- Connects a drive-wheel gearbox to the steering gear above it, and closes the grease space between them. 200 a year.
- Datum: steering axis x = y = 0; gearbox top face z = 0.
- Gearbox: iron, top face from x = 40 to 102 and y = -60 to 60. At x = 66 a bearing cup of 40 diameter stands 3 proud, on a spacer that is faced at assembly so that the part nips the cup; the part must locate on it and hold it down. A 26 mm hub turns through its middle.
- Steering gear: steel, lies on top, with a locating recess of 252 diameter, 3 deep.
- Drive wheel: 230 diameter, 75 wide, on the steering axis, its crown 5 below z = 0.
- Loads: 7 kN upward at the wheel, 5.2 kN of thrust at the floor, 235 below, and up to 12 kN upward from the bearing cup, which passes on the pinion's thrust.

The plate sets how far the pinion stands from the steering axis, so both locating faces should come from one clamping. I mill them on a laser-cut S355 blank.

The rim is turned to size by the cutter at 251.88, to enter the 252 recess. At x = 66 a recess of 40.05, 3 deep, fits over the bearing cup, and a 37 mm bore leaves a shoulder that holds the cup and lets the hub through. A 30203 needs that 37 in front of its cup: with a bore 1 mm smaller, its cage may rub on the shoulder. 1.5 of shoulder remains all round.

Four countersunk M10 screws go down into the gearbox, with heads flush for the gear above. Wheel load, thrust and the cup's push together pull about 11 kN on the worst one. At 12 mm thick, about 6 mm remains under each head.

Six M8 holes on a radius of 112 take screws from below. Their heads hang 8 mm down, so none sits over the tyre's crown.

The model, in CadQuery:

```python
"""Gear floor."""

import math
import cadquery as cq

CLEAR = {3: 3.4, 4: 4.5, 5: 5.5, 6: 6.6, 8: 9, 10: 11, 12: 13.5, 16: 17.5}  # clearance holes
SPUR_MODULE = 1.5
MOTOR_TEETH = 18
SPUR_TEETH = 70
PINION_X = SPUR_MODULE * (MOTOR_TEETH + SPUR_TEETH) / 2
CASE_TOP = 235
B30203 = (17, 40, 13.25, 12, 11)
UPPER_CUP = 227
CUP_RECESS, FLOOR_BORE = (40.05, UPPER_CUP + B30203[4] - CASE_TOP), 37  # the bore clears the bearing's cage
FLOOR_T, FLOOR_D = 12, 252
FLOOR_SCREWS = [(x, y) for x in (58, 86) for y in (-42, 42)]
GEAR_SCREWS = [
    (112 * math.cos(math.radians(a)), 112 * math.sin(math.radians(a)))
    for a in (72, 115, 158, 202, 245, 288)
]

cup_recess = cq.Workplane("XY").center(PINION_X, 0).circle(CUP_RECESS[0] / 2).extrude(CUP_RECESS[1])

floor = (
    cq.Workplane("XY")
    .circle((FLOOR_D - 0.12) / 2)  # the rim is its pilot in the steering gear
    .extrude(FLOOR_T)
    .faces(">Z")
    .workplane(origin=(0, 0, FLOOR_T))
    .pushPoints([(PINION_X, 0)])
    .hole(FLOOR_BORE)
    .cut(cup_recess)  # the upper bearing is the pilot
    .pushPoints(FLOOR_SCREWS)
    .cskHole(CLEAR[10], 2 * 1.12 * 10, 90)  # countersunk for ISO 10642
    .pushPoints(GEAR_SCREWS)
    .hole(CLEAR[8])
)

result = floor
```
